Six of these carry the torque between two coupling flanges on a vertical shaft, 130 N m at worst, on a 124 mm circle. The upper flange has M10 threads 20 mm deep; 3 mm below it, the lower flange is 20 mm thick with 26 mm holes, each filled by a rubber bush 14 mm in bore and 20 mm long that the pin must carry. Pins go in and out from below with a spanner, and the upper flange must also be able to lift away with its pins still fitted; 600 are needed a year.

Each pin carries 130 / (6 × 0.062) = 350 N at the middle of its bush, 13 mm below the upper flange. That bends it with 4.5 N m. A 14 mm body fills the bush and ends in a shoulder that pulls up against the flange, so the clamped shoulder takes the bending. Even if the 7.7 mm thread relief took it all, the stress would be about 100 MPa, which C45 carries.

The body is 23 mm long, for the gap and the bush. Above it is a 17 mm M10 end, short enough for the 20 mm thread.

The hexagon head is 19.05 mm across flats and 6 mm high, and it holds the bush up. Its corners measure 22 mm, so it passes through the 26 mm hole when the upper flange is lifted. I turn the pin from hexagon bar of that size, so the head needs no milling, and blacken it against rust.

The part in CadQuery (millimetres):

```python
"""Coupling pin, drawn upside down: Z = 0 is the shoulder that meets the upper flange, the M10 end points to -Z and the head is on top."""

import cadquery as cq

COUPLING_FACE_Z = 480
UPPER_HALF_Z = 483
PIN_D = 14
BUSH_LENGTH = 20
PIN_SHANK = 17
PIN_RELIEF = (7.7, 2.5)
PIN_HEAD = (19.05, 6)

neck, (flats, head), (relief, width) = UPPER_HALF_Z - COUPLING_FACE_Z + BUSH_LENGTH, PIN_HEAD, PIN_RELIEF

pin = (
    cq.Workplane("XZ")
    .polyline([
        (0, -PIN_SHANK),
        (5 - 1, -PIN_SHANK),
        (5, -PIN_SHANK + 1),
        (5, -width),
        (relief / 2, -width),
        (relief / 2, 0),
        (PIN_D / 2 - 0.3, 0),
        (PIN_D / 2, 0.3),
        (PIN_D / 2, neck),
        (0, neck),
    ])
    .close()
    .revolve(360, (0, 0, 0), (0, 1, 0))
)
hexagon = (
    cq.Workplane("XY", origin=(0, 0, neck))
    .polygon(6, flats, circumscribed=True)
    .extrude(head)
    .rotate((0, 0, 0), (0, 0, 1), 30)
)

result = pin.union(hexagon)
```
